Behind the tool flange of a surgical robot, the last drive would lie open to splashes. Design the ring that encloses it and turns with the flange. Depths are from the drive's output face, toward the wrist.

- Tool flange: its back is at 16 mm, 102 mm across. Eight M4 screws on an 89.6 mm circle come through it.
- Wrist: its end face is at 31 mm, 104 mm across, and stands still. Leave a running gap of 0.8 mm.
- A foam ring that seals this gap is stuck to the skirt; its radii are 45.8 and 48.7 mm.
- Inside, standing still: the drive's housing with its clamp ring, 78 mm across, and from 26 mm on the drive's flange, 91 mm across, with screw heads 3 mm high on it.
- Turns 175° either way. Wiped with disinfectant.
- 60 a year.

Everything round this piece is round, so it is turned from 7075-T6 bar and anodised against disinfectant.

The outside runs from 102 mm at the tool flange to 104 mm at the wrist, so the skin continues without a step. The ring is 14.2 mm long and ends 0.8 mm before the wrist.

Inside there are two diameters. The front one, 79.6 mm, passes the housing and its clamp ring with 0.8 mm all round and leaves a land 6 mm thick, enough for the eight M4 threads. The rear one, 94 mm, clears the drive's flange by 1.5 mm. The land stops at 22 mm, 1 mm short of the screw heads.

What remains at the rear is a wall 4.4 mm thick at the land and 5 mm at its end. Its end face, inside which the bore is chamfered by 0.4 mm, backs the outer 1.3 mm of the foam ring; the inner 1.6 mm has no backing, which is the price of clearing the drive's flange.

The part in build123d (millimetres):

```python
"""Flange skirt. The drive's output face is z = 0, and depths toward the wrist run to -z."""

import math
from dataclasses import dataclass
from build123d import *

BAND_GAP = 35
SEAM = 0.4  # half of the running gap
WRIST_R = 52
FLIP = Rot(180, 0, 0)


def tan(degrees):
    return math.tan(math.radians(degrees))


def polar(r, degrees):
    return r * math.cos(math.radians(degrees)), r * math.sin(math.radians(degrees))


PITCH = {2.5: 0.45, 3: 0.5, 4: 0.7, 5: 0.8, 6: 1, 8: 1.25, 10: 1.5, 12: 1.75}


@dataclass(frozen=True)
class Holes:
    """Like holes. Each place is a mouth, with z pointing out of the metal."""
    places: tuple
    d: float
    depth: float
    kind: str = "drill"  # or "tap", "ream"
    blind: bool = False
    sink: tuple = None  # a counterbore's diameter and depth
    cone: float = 0  # a countersink's diameter

    @property
    def drill_d(self):
        size = self.d - {"tap": PITCH.get(self.d), "ream": 0.2}.get(self.kind, 0)
        return round(size + 0.001, 1) if size > 2.5 else round(size, 2)

    @property
    def drill_depth(self):
        return self.depth + self.blind * {"tap": 2 * PITCH.get(self.d, 0), "ream": 1}.get(self.kind, 0)

    @property
    def seats(self):
        """Where the screws' heads bear."""
        return [p * Pos(0, 0, -self.sink[1] if self.sink else 0) for p in self.places]


def ring_of(r, count, z, start=0.0, up=True, at=Location()):
    return tuple(at * Pos(*polar(r, start + 360 * k / count), z) * (Location() if up else FLIP) for k in range(count))


def drill(*families, over=0.0):
    """Cuts families of holes from the part that is being built; over: how far they begin above their mouths."""
    for h in families:
        r, core = h.d / 2, h.drill_d / 2
        mouth = [(h.sink[0] / 2, over), (h.sink[0] / 2, -h.sink[1]), (r, -h.sink[1])] if h.sink else [(h.cone / 2, over), (r, r - h.cone / 2)] if h.cone else [(r, over)]
        line = [(0, over), *mouth, (r, -h.depth)]
        if h.blind and core < r:
            line += [(core, -h.depth), (core, -h.drill_depth)]
        line.append((0, -h.drill_depth - h.blind * core * tan(31)))
        cutter = Solid.revolve(Face(Wire.make_polygon([(u, 0, v) for u, v in line])), 360, Axis.Z)
        add([p * cutter for p in h.places], mode=Mode.SUBTRACT)


def chamfered(outline):
    """An outline of (r, z) and (r, z, chamfer) corners as plain points."""
    points = []
    for before, corner, after in zip(outline[-1:] + outline[:-1], outline, outline[1:] + outline[:1]):
        size = corner[2] if len(corner) > 2 else 0
        for other in (before, after) if size else (corner,):
            share = size / math.dist(corner[:2], other[:2]) if size else 0
            points.append(tuple(round(c + (o - c) * share, 4) for c, o in zip(corner[:2], other[:2])))
    return [p for p, q in zip(points, points[1:] + points[:1]) if p != q]


def turned(outline, *holes):
    """A piece revolved about Z, with its holes."""
    with BuildPart() as piece:
        with BuildSketch(Plane.XZ):
            Polygon(*chamfered(outline), align=None)
        revolve(axis=Axis.Z)
        drill(*holes)
    return piece.part


CAP_T = 3
SHIM_T = 0.2  # friction shims from cup to sensor to flange to link, and the shim that sets the rotor's end play
TUBE_SEAL_T = 3
WAVE_COLLAR = 2.5
ROTOR_SEAL_T = 4
ROTOR_SEAL_SET = 0.4
WAVE_HUB = 5
LEDGE_T = 0.8
THIN_BUSH = (3.2, 4.5)
THICK_BUSH = (4.6, 6)
STANDOFF_L = 5
MAGNET_T = 2
MAGNET_GAP = 1.3
RING_LIP = 0.8
RING_SHIM_T = 0.7
BOARD_T = 1.6
CLAMP_POST_L = 10
LOOM_CLAMP_EAR = 3
BOLTS = 8
STAGGER = 180 / BOLTS


@dataclass(frozen=True)
class Drive:
    """One size of joint drive. The defaults are those of axes 1 and 2."""
    name: str = "Large"
    frame: str = "Large"  # the size whose output flange, sensor, hub, bearings and clamp ring it shares
    rated: int = 140
    peak: int = 176
    ratio: int = 160
    screw: float = 4  # output flange, mounting flange
    light_screw: float = 3  # clamp ring, cap, wave generator
    rim_r: float = 50  # output flange
    rim_t: float = 9
    face_z: float = -SHIM_T  # under the link's friction shim
    link_bolt_r: float = 46
    well_r: float = 29.5
    web_z: float = -9  # the back of the flange's web
    boss_r: float = 33
    hub_bolt_r: float = 25
    sensor_plate: float = 4
    neck: tuple = (11, 6)  # the sensor's measuring tube: radius, length
    cup_bore_r: float = 10
    bearing: tuple = (30, 45, 13, 37.1)  # crossed rollers: bore radius, outer radius, width, rollers' radius
    bearing_z: float = -16
    seal: tuple = (40, 4)  # outer radius, width
    clamp_r: float = 52.5
    clamp_t: float = 5
    clamp_bolt_r: float = 48.5
    mount_z: float = -BAND_GAP
    mount_t: float = 6
    mount_r: float = 61.5
    mount_bolt_r: float = 56.5
    pilot_r: float = 50
    shell_r: float = 46
    floor_z: float = -36
    ledge_r: float = 41.8
    cup_r: float = 31.75
    cup_z: float = -28  # the flexspline's boss on the sensor
    cup_boss: tuple = (20, 5)  # radius, thickness
    cup_screw: float = 5
    cup_bolt_r: float = 15
    gear_l: float = 32
    gear_r: float = 42.5
    gear_t: float = 10
    gear_screw: float = 4
    gear_bolt_r: float = 37.5
    gear_grip: float = 6  # thread engaged in the motor housing
    wave_t: float = 3
    wave_bolt_r: float = 12
    front_bearing: tuple = (15, 18.5, 4)  # 6706
    wall_t: float = 10.5  # between gear and motor
    stator_r: float = 42.5
    gap_r: float = 31.5
    rotor_r: float = 25.5
    stack: float = 13
    overhang: float = 5.5  # end windings
    stator_rim: float = 2.2
    motor_r: float = 48.5
    cap_bolt_r: float = 45.5
    brake_r: float = 34
    brake_t: float = 10
    disc_r: float = 31
    lead_r: float = 37
    lead_d: float = 2
    bush: tuple = THICK_BUSH

    well_z = property(lambda d: d.face_z - d.screw)
    hub_z = property(lambda d: d.web_z - SHIM_T - d.sensor_plate)
    gauge_hole_r = property(lambda d: d.neck[0] + 2.5)
    bearing_back = property(lambda d: d.bearing_z - d.bearing[2])
    hub_back = property(lambda d: d.cup_z - d.cup_boss[1] + 1.5)
    gear_back = property(lambda d: d.cup_z - d.gear_l)
    shaft_z = property(lambda d: d.gear_back - WAVE_HUB)
    rotor_seal_z = property(lambda d: d.gear_back - ROTOR_SEAL_SET)
    front_bearing_z = property(lambda d: d.rotor_seal_z - ROTOR_SEAL_T - LEDGE_T - d.front_bearing[2])
    wall_back = property(lambda d: d.gear_back - d.wall_t)
    stack_z = property(lambda d: d.wall_back - 1 - d.overhang)
    winding_back = property(lambda d: d.stack_z - d.stack - d.overhang)
    brake_back = property(lambda d: d.winding_back - 1 - d.brake_t)
    cap_back = property(lambda d: d.brake_back - CAP_T)
    board_z = property(lambda d: d.cap_back - STANDOFF_L)
    rear_bearing_z = property(lambda d: d.cap_back + 1 + SHIM_T)
    seal_floor = property(lambda d: d.shaft_z - WAVE_COLLAR - 0.2 - TUBE_SEAL_T)
    magnet_z = property(lambda d: d.board_z + MAGNET_GAP)
    board_top = property(lambda d: d.board_z - BOARD_T)
    ring_z = property(lambda d: d.board_top - MAGNET_GAP - MAGNET_T)
    tube_back = property(lambda d: d.ring_z + RING_LIP + RING_SHIM_T)
    tube_length = property(lambda d: d.well_z - d.tube_back)
    clamp_z = property(lambda d: d.board_top - CLAMP_POST_L - LOOM_CLAMP_EAR)


SMALL = Drive(
    name="Small", frame="Small", rated=20, peak=40, ratio=120, screw=3, light_screw=2.5,
    rim_r=38, rim_t=6, face_z=0, link_bolt_r=34.5, well_r=20.2, web_z=-6, boss_r=22.5, hub_bolt_r=17, sensor_plate=3, neck=(7.5, 5.5), cup_bore_r=7.25,
    bearing=(20, 32.5, 10, 26), bearing_z=-12, seal=(28, 3), clamp_r=39, clamp_t=4, clamp_bolt_r=35.5,
    mount_z=-31, mount_t=5, mount_r=45.5, mount_bolt_r=42.5, pilot_r=35, shell_r=33, floor_z=-26, ledge_r=30,
    cup_r=21.6, cup_z=-21, cup_boss=(13.6, 4), cup_screw=3, cup_bolt_r=9.75, gear_l=13, gear_r=30, gear_t=5, gear_screw=3, gear_bolt_r=27, gear_grip=4,
    wave_t=2, wave_bolt_r=10.25, front_bearing=(12.5, 16, 4), wall_t=5.5,
    stator_r=25, gap_r=17.5, rotor_r=13, stack=8, overhang=4, stator_rim=1.6, motor_r=30.5, cap_bolt_r=27.7,
    brake_r=24, brake_t=8, disc_r=20.5, lead_r=22.3, lead_d=1.1, bush=THIN_BUSH)
FLANGE_BACK_Z = -16
SCALLOP_BOLT_R = 44.8
SKIRT_BACK_Z, SKIRT_LAND_Z = SMALL.mount_z + 2 * SEAM, SMALL.mount_z + SMALL.mount_t + SMALL.screw + 1
FLANGE_SKIRT_OUTLINE = [(SMALL.clamp_r + 0.8, FLANGE_BACK_Z, 0.3), (WRIST_R - 1, FLANGE_BACK_Z, 0.3), (WRIST_R, SKIRT_BACK_Z, 0.3), (SMALL.mount_r + 1.5, SKIRT_BACK_Z, 0.4),
                        (SMALL.mount_r + 1.5, SKIRT_LAND_Z), (SMALL.clamp_r + 0.8, SKIRT_LAND_Z, 0.3)]
FLANGE_SKIRT_HOLES = Holes(ring_of(SCALLOP_BOLT_R, BOLTS, FLANGE_BACK_Z, STAGGER), 4, FLANGE_BACK_Z - SKIRT_LAND_Z, "tap")

result = turned(FLANGE_SKIRT_OUTLINE, FLANGE_SKIRT_HOLES)
```
